A finger on a toy drone's roof must reach a small switch on the board below. This button passes that press on. Datum: the lower shoulder of a roof peg, z up; the button's centre lies 12 mm from the peg.

- Roof over the button: underside z 0.4, top z 1.3, opening 9.3 × 4.9 mm with 1.6 mm corners.
- Peg: 1.6 mm diameter, reaching down to z −1.3; glue is allowed.
- Switch plunger: 2.2 mm across, top at z −5.2, 0.25 mm travel, 1.6 N.
- The button must not rattle loose, and no stack of tolerances may hold the switch down.
- It should be easy to find by touch but hard to press by accident in a bag.
- Yearly need: 200,000.

One ABS moulding does the work of button, guide and spring. The cap, 9 × 4.6 mm, has 0.15 mm of room all round and its top lies 0.2 mm below that of the roof. The switch closes after 0.25 mm at about 1.8 N, strap included, so if the cap stood 0.5 mm above the roof, a flat thing that leans on it with the weight of some 185 g would press it. With the cap sunk, such a thing rests on the roof instead. A finger still feels the hollow and reaches in, and even with the parts stacked 0.4 mm high the cap stands only 0.2 mm proud, less than the switch's travel.

It hangs on a strap 1.6 mm wide and 1 mm thick, whose eye is glued on the peg. Only about 7 mm of the strap is free to bend, yet 0.25 mm of travel takes just 0.2 N (E = 2.2 GPa), small beside the switch's 1.6 N.

A flange, 0.6 mm wider than the cap all round, keeps it from coming out through the roof. It hangs 0.4 mm below the roof's underside, so if the parts stack up high, the strap bends upward before the switch is pressed. A 2 mm stem reaches down to the plunger.

Two pockets from below core out the cap's ends, which would otherwise be thick enough to sink. Between them, over the stem, a web 2.4 mm wide stays solid, so a slight sink may still show in the middle of the cap. The gate is on the flange's edge, out of sight.

The part in CadQuery (millimetres):

```python
"""Power button. The top of its flange at z = 0, level with the peg's shoulder; the cap's centre at x = y = 0, the peg at y = -12."""

import math
import cadquery as cq

WALL = 1.0  # ribs, bosses and small mouldings
UPPER_WALL = 0.9
RIB_DRAFT = 0.6
PLAY = 0.1  # a side, between mouldings
SPINE_TOP = 38
BUTTON_SIZE = (9, 4.6)
BUTTON_R = 1.5
BUTTON_PROUD = -0.2  # below the roof's top, so that a flat thing in a bag can't press it
BUTTON_STEM_D = 2
BUTTON_RIM = 0.6
BUTTON_FLOAT = 0.4
BUTTON_CORE = (2.1, 2.4)
STRAP_L, STRAP_W, EYE_D, PEG_D = 12, 1.6, 3.6, 1.6  # the button hangs on a springy strap, glued on a peg of the roof
SWITCH_SIZE = (4.2, 3.2, 1.8)
PLUNGER_H = 0.7
BOARD_T = 0.8
BOARD_Z = 28.2
BOARD_TOP = BOARD_Z + BOARD_T


def tan(degrees):
    return math.tan(math.radians(degrees))


def boss(at, d, root, tip, angle=RIB_DRAFT):
    """A drafted round boss or core pin, d across at its tip."""
    length = abs(tip - root)
    return cq.Workplane(
        obj=cq.Solid.makeCone(
            d / 2 + length * tan(angle), d / 2, length, cq.Vector(*at, root), cq.Vector(0, 0, tip - root)
        )
    )


BUTTON_Z = SPINE_TOP - UPPER_WALL - BUTTON_FLOAT  # clear of the roof, so that no stack of tolerances holds the switch down
PLUNGER_TOP = BOARD_TOP + SWITCH_SIZE[2] + PLUNGER_H

crown = BUTTON_FLOAT + UPPER_WALL + BUTTON_PROUD
cap = (
    cq.Workplane("XY")
    .rect(*BUTTON_SIZE)
    .extrude(crown)
    .edges("|Z")
    .fillet(BUTTON_R)
    .faces(">Z")
    .edges()
    .fillet(0.3)
)

strap = cq.Workplane("XY").center(0, -STRAP_L / 2).rect(STRAP_W, STRAP_L).extrude(-WALL)
eye = cq.Workplane("XY").center(0, -STRAP_L).circle(EYE_D / 2).extrude(-WALL)
flange = (
    cq.Workplane("XY")
    .rect(BUTTON_SIZE[0] + 2 * BUTTON_RIM, BUTTON_SIZE[1] + 2 * BUTTON_RIM)
    .extrude(-WALL)
    .edges("|Z")
    .fillet(BUTTON_R + BUTTON_RIM)
    .union(strap)
    .union(eye)
    .faces(">Z")
    .workplane(origin=(0, -STRAP_L, 0))
    .cskHole(PEG_D + PLAY, PEG_D + PLAY + 2 * 0.1, 90)
)

grow = 2 * crown * tan(RIB_DRAFT)
cores = (
    cq.Workplane("XY", origin=(0, 0, -WALL))
    .rarray(BUTTON_SIZE[0] / 2, 1, 2, 1)
    .rect(BUTTON_CORE[0] + grow, BUTTON_CORE[1] + grow)
    .extrude(crown, taper=RIB_DRAFT)
)

result = (
    flange.union(cap)
    .union(boss((0, 0), BUTTON_STEM_D, -WALL, PLUNGER_TOP - BUTTON_Z, 1))
    .cut(cores)
)
```
